Two meshing gears, 14.4 mm apart, swing the wings of a 26 g robot. Each is also the crank for a link. Design one part that serves both sides, timed as mirror images; 40 a year.

Datum: the shaft axis, with z 0 at the link's nose-side face and z toward the nose.

- Shaft 1 mm, hardened, from z 0.2 upward.
- Crank pin 1 mm, 3 mm off the axis, pointing to the tail. The link runs on it at 924 rpm with 9.8 N.
- Drive: an 8-tooth pinion, module 0.3, 20 degrees, shifted +0.55, at 8.565 mm, with its teeth from z 3.8 to 8.3. Ratio 6:1, peak torque 59 mN m for both gears.
- A fixed frame has its face at z 7.1. From it a 4 mm round nose reaches down the axis to z 3.4, with a bearing inside whose inner ring starts at z 3.9, behind a 2.3 mm mouth. Beside the nose, an ear of the frame reaches 5.1 mm from the axis and down to z 6.5, and the tip of its screw down to z 6.1.
- From z 0.5 to 3.5 a plate stands 5.9 mm from the axis.
- Light grease only.

The frame's nose reaches into the gear's own space, so the gear is a dish. It is milled from acetal, which runs with little grease, and then hobbed: 48 teeth, 3 mm wide. The tooth force is 59 / 7.2 = 8.2 N, about 22 MPa at the root.

Inside the rim the gear is hollowed to a 5.9 mm radius, leaving a 0.8 mm floor. A deeper cup clears the nose by 0.3 mm all round, and its bay extends over the crank pin. Below it, a 2.8 mm wide boss joins shaft and pin. At 4.9 mm from the axis, the hub clears the plate by 1 mm.

A 2 mm stub rises in the cup and stops on the bearing's inner ring. Both bores are reamed to 0.98 mm for a press fit. Torque goes from the teeth to the pin through the plastic, so the shaft's fit carries almost none.

The pin stands a quarter pitch off a tooth. Two identical gears then mesh as mirror images.

CAD program (CadQuery, mm):

```python
"""Crank gear. Here z 0 is its tail-side face, at z 0.1 in the brief. Dished, so that the rear bearing sits 5.2 from the link on a span of 7.9: it takes 20 N at the peak torque, and the shaft 500 MPa."""

import math
import cadquery as cq

ROOT_CHORD = 89
WING_TO_TAIL = 98.5
FIXED_CHORD = 26
FLAP_CHORD = 40
TAIL_TOP = FLAP_CHORD + FIXED_CHORD
WING_BOTTOM = TAIL_TOP + WING_TO_TAIL
WING_TOP = WING_BOTTOM + ROOT_CHORD
MODULE = 0.3
PRESSURE_ANGLE = 20
BACKLASH = 0.03
CRANK_TEETH = 48
CRANK_WIDTH, GEAR_GAP = 3, 0.3  # greased; 22 MPa at the tooth root under the peak torque
DISH_R, GEAR_WALL = 5.9, 0.8  # the crank gear is dished toward the nose
CRANK_SHAFT_LENGTH = 13
PLASTIC_BORE = 0.98  # reamed, pressed on the pin
FINE_LEAD_IN = 0.1
RING_THICK = 3
NOSE_R, NOSE_LENGTH = 2, 3.7  # carries the rear crank bearing into the gear's hub, close to the link
LIP_THICK = 0.5
RING_SEAT_DEPTH = RING_THICK + NOSE_LENGTH - LIP_THICK
THROW = 3
CRANK_BOSS_D, CRANK_STUB_D, PIN_ROOM_R = 2.8, 2, 1.1
LINK_THICK = 1.6
LINK_GAP = 0.5
END_PLAY = 0.1
PLATE_THICK = 3
SOCKET_WIDTH = 2.8
SPAR = 1  # D section


def polar(origin, radius, angle):
    return origin[0] + radius * math.cos(math.radians(angle)), origin[1] + radius * math.sin(math.radians(angle))


TIMING = 90 / CRANK_TEETH  # the pin stands a quarter pitch off a tooth, so one gear serves both sides
GEAR_PIN = polar((0, 0), THROW, -TIMING)
FRONT_SPAR_Z = WING_TOP - SPAR / 2
FRONT_PLATE_TOP = FRONT_SPAR_Z - SOCKET_WIDTH / 2
FRONT_PLATE_Z = FRONT_PLATE_TOP - PLATE_THICK
CRANK_GEAR_TOP = FRONT_PLATE_TOP + GEAR_GAP + CRANK_WIDTH
RING_FRAME_Z = CRANK_GEAR_TOP + GEAR_GAP
FRONT_FRAME_Z = RING_FRAME_Z + RING_THICK
REAR_CRANK_BEARING_Z = FRONT_FRAME_Z - RING_SEAT_DEPTH
LINK_Z = FRONT_PLATE_Z - LINK_GAP - LINK_THICK
CRANK_GEAR_Z = LINK_Z + LINK_THICK + END_PLAY
CRANK_GEAR_HEIGHT = CRANK_GEAR_TOP - CRANK_GEAR_Z
CUP_FLOOR = RING_FRAME_Z - NOSE_LENGTH - GEAR_GAP - CRANK_GEAR_Z
CRANK_STUB_TOP = REAR_CRANK_BEARING_Z - CRANK_GEAR_Z


def teeth_sketch(teeth, z):
    """Involute spur gear with a tooth on +x."""
    pressure = math.radians(PRESSURE_ANGLE)
    pitch = MODULE * teeth / 2
    base, tip, root = pitch * math.cos(pressure), pitch + MODULE, pitch - MODULE * 1.25
    thickness = MODULE * math.pi / 2 - BACKLASH

    def half(radius):
        roll = math.acos(base / radius)
        return math.degrees(thickness / (2 * pitch) + math.tan(pressure) - pressure - math.tan(roll) + roll)

    def at(radius, angle):
        return polar((0, 0), radius, angle)

    step, mid = 360 / teeth, (root + tip) / 2
    gear = cq.Workplane("XY", origin=(0, 0, z)).moveTo(*at(root, -half(root)))
    for k in range(teeth):
        middle = k * step
        gear = (
            gear.threePointArc(at(mid, middle - half(mid)), at(tip, middle - half(tip)))
            .threePointArc(at(tip, middle), at(tip, middle + half(tip)))
            .threePointArc(at(mid, middle + half(mid)), at(root, middle + half(root)))
            .threePointArc(at(root, middle + step / 2), at(root, middle + step - half(root)))
        )
    return gear.close()


def led_in_hole(diameter, lead_in, depth=CRANK_SHAFT_LENGTH):
    """A hole with a 45 degree lead-in at z = 0, running down from there."""
    r = diameter / 2
    return (
        cq.Workplane("XZ")
        .polyline([(0, 0), (r + lead_in, 0), (r, -lead_in), (r, -depth), (0, -depth)])
        .close()
        .revolve(360, (0, 0, 0), (0, 1, 0))
    )


def cup_outline(z, wall=0.0):
    """The hollow in the crank gear's hub: room for the frame's nose, and a bay for the crank pin."""
    big, small = NOSE_R + GEAR_GAP + wall, PIN_ROOM_R + wall
    lean = math.degrees(math.acos((big - small) / THROW))
    return (
        cq.Workplane("XY", origin=(0, 0, z))
        .moveTo(*polar((0, 0), big, -lean - TIMING))
        .lineTo(*polar(GEAR_PIN, small, -lean - TIMING))
        .threePointArc(polar(GEAR_PIN, small, -TIMING), polar(GEAR_PIN, small, lean - TIMING))
        .lineTo(*polar((0, 0), big, lean - TIMING))
        .threePointArc(polar((0, 0), big, 180 - TIMING), polar((0, 0), big, -lean - TIMING))
        .close()
    )


web = CRANK_GEAR_HEIGHT - CRANK_WIDTH
boss = (
    cq.Workplane("XY")
    .center(GEAR_PIN[0] / 2, GEAR_PIN[1] / 2)
    .slot2D(THROW + CRANK_BOSS_D, CRANK_BOSS_D, -TIMING)
    .extrude(CUP_FLOOR - GEAR_WALL)
)
dish = cq.Workplane("XY", origin=(0, 0, web + GEAR_WALL)).circle(DISH_R).extrude(CRANK_WIDTH)
stub = cq.Workplane("XY").circle(CRANK_STUB_D / 2).extrude(CRANK_STUB_TOP)  # stops on the inner ring
hole = led_in_hole(PLASTIC_BORE, FINE_LEAD_IN)

gear = (
    teeth_sketch(CRANK_TEETH, web)
    .extrude(CRANK_WIDTH)
    .union(cup_outline(CUP_FLOOR - GEAR_WALL, GEAR_WALL).extrude(web - CUP_FLOOR + GEAR_WALL))
    .union(boss)
    .cut(dish)
    .cut(cup_outline(CUP_FLOOR).extrude(CRANK_WIDTH))
    .union(stub)
    .cut(hole.translate((0, 0, CRANK_STUB_TOP)))
    .cut(hole.rotate((0, 0, 0), (1, 0, 0), 180).translate((*GEAR_PIN, 0)))
)

result = gear
```
